A cable chain beside a plasma cutting table is towed by the moving gantry, and this bracket joins the two. Take the inner face of the gantry's 12 mm upright plate, that plate's lower edge and the gantry's centreline as datum: two M6 threads lie 25 mm above the edge, 45 and 75 mm from the centreline, while the chain's end flange, 95 mm wide and 80 mm high, is centred 70 mm outward and 46 mm below the edge, facing the bracket 102 mm from the centreline, with M5 holes 33.5 mm above and below its middle. Leads fill a passage 75 mm wide and 46 mm high, are tied against its top and must go straight through, a cover's underside lies 1.5 mm below the plate's edge, and chain and leads weigh up to 60 N; 120 a year.

The chain's end and the upright's face stand at right angles, so one bend joins them. I cut the bracket from 3 mm S235, fold it once, tumble it and powder coat it.

The chain's plate reaches 40 mm above and below the chain's middle. It therefore passes 4.5 mm under the cover's floor and runs out below the upright. The other leg rises behind the upright's inner face to the two M6 screws, in 6.6 mm holes.

A window of 79 x 50 mm with rounded corners is there for the leads. It stands back 2 mm from each side of their passage; at 44 mm high, its upper edge would stand 1 mm into their way. The two 5.5 mm chain holes sit above and below it, with 5.75 mm of metal left between.

The weight acts 70 mm from the upright's face: 60 x 70 = 4,200 N·mm. Where the leg leaves the upright's lower edge it is 58 mm wide, so 4,200 / (58 x 3² / 6) gives 48 MPa. The load draws the leg off the upright's face below the screws, so their holes see the same moment with only 58 - 2 x 6.6 = 44.8 mm of width left: 4,200 / (44.8 x 3² / 6) gives 63 MPa, the highest in the leg and about a quarter of S235's yield of 235 MPa.

The model, in CadQuery:

```python
"""Chain hanger. Tows the cable chain from the gantry's upright plate.

The origin is level with the chain's middle, on the face away from the chain: 70 outward from the upright's inner face,
46 below its lower edge and 105 from the gantry's centreline. x points outward, y up, z toward the centreline.
"""

import math

import cadquery as cq


def row(count, pitch):
    return [(k - (count - 1) / 2) * pitch for k in range(count)]


CLEAR = {3: 3.4, 4: 4.5, 5: 5.5, 6: 6.6, 10: 11}  # ISO 273, medium
SHEET = 2
UPRIGHT_X = 990
LINK_H = 54
LINK_W = 95
LINK_ROOM = 75
CHAIN_END = 82
CHAIN_FLANGE = 80
TOW_HOLES = row(2, 67)
LONG_CHAIN_X = 1060
LONG_RISE = 200
LONG_TOW_Y = 20
LONG_TRAY_Z = 205
LONG_CHAIN_Z = LONG_TRAY_Z + SHEET + LINK_H / 2
HANGER_T = 3
HANGER_Y = LONG_TOW_Y + CHAIN_END
HANGER_HOLES = [(45, 505), (75, 505)]

t, half = HANGER_T, CHAIN_FLANGE / 2
edge, low = UPRIGHT_X - LONG_CHAIN_X + t, LONG_CHAIN_Z + LONG_RISE - half
outer = 2 * t
diag = math.sqrt(0.5)

# The plate and its bend
hanger = (
    cq.Workplane("XZ")
    .moveTo(LINK_W / 2, 0)
    .lineTo(edge, 0)
    .threePointArc((edge - outer * diag, outer - outer * diag), (edge - outer, outer))
    .lineTo(edge - t, outer)
    .threePointArc((edge - t * diag, outer - t * diag), (edge, t))
    .lineTo(LINK_W / 2, t)
    .close()
    .extrude(half, both=True)
)

# The leg, with the holes for the upright
leg = (
    cq.Workplane("YZ", origin=(edge - outer, -half, outer))
    .polyline([(0, 0), (2 * half, 0), (2 * half, 10), (125, 10), (125, 68), (0, 68)])
    .close()
    .pushPoints([(z - low, HANGER_Y - t - y) for y, z in HANGER_HOLES])
    .circle(CLEAR[6] / 2)
    .extrude(t)
)

# clears the leads' passage, which is 46 high
passage = cq.Workplane("XY").rect(LINK_ROOM + 4, 50).extrude(t).edges("|Z").fillet(5)

tow_holes = cq.Workplane("XY").pushPoints([(0, y) for y in TOW_HOLES]).circle(CLEAR[5] / 2).extrude(t)

result = hanger.union(leg).cut(passage).cut(tow_holes)
```
